Two concave mirrors in an optical instrument must be tilted and focused by hand once, then hold their setting for years. Each needs a carrier between the glass and its fixed mount.

Datum: mirror centre, seen along its axis.
- Mirror: 25 mm across, flat back, 6 g
- The mount passes three M3 adjusting screws parallel to the axis, at (-12, 12), (12, 12) and (12, -12). They must move the carrier.
- Round each screw a spring, 4.8 mm outside, pushes the carrier away from the mount with about 5 N.
- Focus travel: 2.5 mm either way
- Room: 40 x 40 mm across the axis
- Stray light must not be reflected.
- Dry, dark housing, 10 to 40 °C

The instrument is built 3,000 times a year, so 6,000 carriers are needed.

The carrier only has to be flat, threaded and dark. A square of 3 mm aluminium 5052 does this: laser-cut, tapped and anodised black.

Three M3 threads lie at the given points. With a 0.5 mm pitch, 3 mm of thickness gives six turns of thread, ample for 5 N a screw. The screw at (12, 12) forms the corner of a right angle, so each of the other two tilts the mirror about one axis over a 24 mm arm: about 1.2° a turn. All three together shift the focus.

The plate is 32 mm square with 2 mm corners. That leaves 2.5 mm of metal outside each threaded hole and fits the 40 mm room. The mirror is bonded in the middle. Its rim clears the springs by 2 mm, since they stand 17 mm from the centre.

The part in OpenSCAD (millimetres):

```openscad
// Mirror plate.

$fn = 96;

PLATE_W = 32;
PLATE_T = 3;
CORNER_R = 2;
ADJUSTERS = [[-12, 12], [12, 12], [12, -12]];
ADJUSTER_D = 3;
eps = 0.01;

module rounded_square(w, r) {
    offset(r) square(w - 2 * r, center = true);
}

difference() {
    linear_extrude(PLATE_T) rounded_square(PLATE_W, CORNER_R);
    for (p = ADJUSTERS)
        translate([p[0], p[1], -eps])
            cylinder(d = ADJUSTER_D, h = PLATE_T + 2 * eps);
}
```
